A mobile medical cart has 200 mm wheels whose axle screws would otherwise show and collect dirt. Design the cover for the wheel's middle. Measure depth inward from the wheel's seat face.

- The seat lies inside a lip 137 mm across and 1 mm high.
- Inside the seat is a bore of 124 mm, 5 mm deep, followed by a groove 125.4 mm across and 4 mm wide.
- The axle screw's head, 14 mm across, stands 0.4 mm proud of the seat face, at the centre.
- The cover turns with the wheel and must stay on over door sills.
- A service engineer takes it off with a screwdriver and refits it, without loose fasteners.
- It is wiped with disinfectant.
- 300 are needed a year.

The groove invites a snap fit, and acetal is springy enough for it. At 300 a year the disc is turned from bar, which needs no mould.

The face is 136 mm across, inside the lip, and 4 mm thick at its rim. Its back is hollowed by 1 mm, so it clears the screw head by 0.6 mm.

A full ring with a barb would be too stiff to push in. The ring is therefore milled away except for four fingers, each 8 mm wide and 1.2 mm thick. Their barbs measure 124.8 mm across, so each finger bends 0.4 mm to pass the bore. Over 5.45 mm of length that strains it by 1.5 × 1.2 × 0.4 / 5.45² = 2.4 %, which acetal takes repeatedly. A long slope leads the barb in, and a 45° back lets it out again.

A notch 2.2 mm deep under the rim, beside one finger, takes the screwdriver.

CAD program (build123d, mm):

```python
"""Wheel disc."""

import math
from build123d import *

DISC_D = 136
DISC_SPIGOT = 124
DISC_BARB = 0.4
DISC_FINGERS, FINGER_W, FINGER_T, FINGER_GAP, PRY_NOTCH = 4, 8, 1.2, 6, (10, 2.2)
DOWN = (Align.CENTER, Align.CENTER, Align.MAX)


def facing(at, way, x_dir=None):
    """A place whose z axis points that way."""
    return Plane(at, z_dir=way, x_dir=x_dir or ((0, 1, 0) if abs(way[0]) > 0.9 else (1, 0, 0))).location


def sketch_of(points, plane=Plane.XY, radii=0):
    """A polygon. A corner's radius stands in radii, or third in its point, where a negative one is a chamfer."""
    radii = radii if isinstance(radii, list) else [p[2] if len(p) > 2 else radii for p in points]
    points = [tuple(p[:2]) for p in points]
    turn = sum(a[0] * b[1] - a[1] * b[0] for a, b in zip(points, [*points[1:], points[0]]))
    with BuildSketch() as outline:
        Polygon(*(points if turn > 0 else points[::-1]), align=None)
        for point, radius in zip(points, radii):
            corner = outline.vertices().sort_by_distance((*point, 0))[0]
            if radius > 0:
                fillet(corner, radius)
            elif radius < 0:
                chamfer(corner, -radius)
    return plane * outline.sketch


def section_of(profile):
    """Half the section of a turned piece, from its (diameter, z) corners."""
    return sketch_of([(p[0] / 2, *p[1:]) for p in profile], Plane.XZ)


def drilled(points, way, diameter, depth):
    """Holes that enter faces which look that way."""
    with Locations(*[facing(p, way) for p in points]):
        Cylinder(diameter / 2, depth, align=DOWN, mode=Mode.SUBTRACT)


BELOW = (0, 0, -1)
FINGER_OUT, FINGER_L, BARB_Z = DISC_SPIGOT - 0.1, 8, -5  # the barbs have a long lead-in and a back of 45 degrees
FINGER_IN, BARB_D = FINGER_OUT - 2 * FINGER_T, DISC_SPIGOT + 2 * DISC_BARB
DISC = [(0, 1), (FINGER_IN, 1), (FINGER_IN, -FINGER_L), (DISC_SPIGOT - 0.6, -FINGER_L), (BARB_D, BARB_Z - 1), (BARB_D, BARB_Z - (BARB_D - FINGER_OUT) / 2), (FINGER_OUT, BARB_Z), (FINGER_OUT, 0), (DISC_D, 0), (DISC_D, 4, 3), (0, 4)]
FINGER_R, PRY_AT = (FINGER_IN + FINGER_OUT) / 4, (DISC_D / 2 + 1, 0)
FINGER_HALF = math.degrees((FINGER_W + FINGER_GAP) / 2 / FINGER_R)
FINGER_GAPS = [(360 * k / DISC_FINGERS + FINGER_HALF, 360 * (k + 1) / DISC_FINGERS - FINGER_HALF) for k in range(DISC_FINGERS)]

with BuildPart() as disc:
    revolve(section_of(DISC), Axis.Z)
    with BuildSketch():
        for start, stop in FINGER_GAPS:
            SlotArc(Edge.make_circle(FINGER_R, start_angle=start, end_angle=stop), FINGER_GAP)
    extrude(amount=-FINGER_L, mode=Mode.SUBTRACT)
    drilled([(*PRY_AT, 0)], BELOW, *PRY_NOTCH)

result = disc.part
```
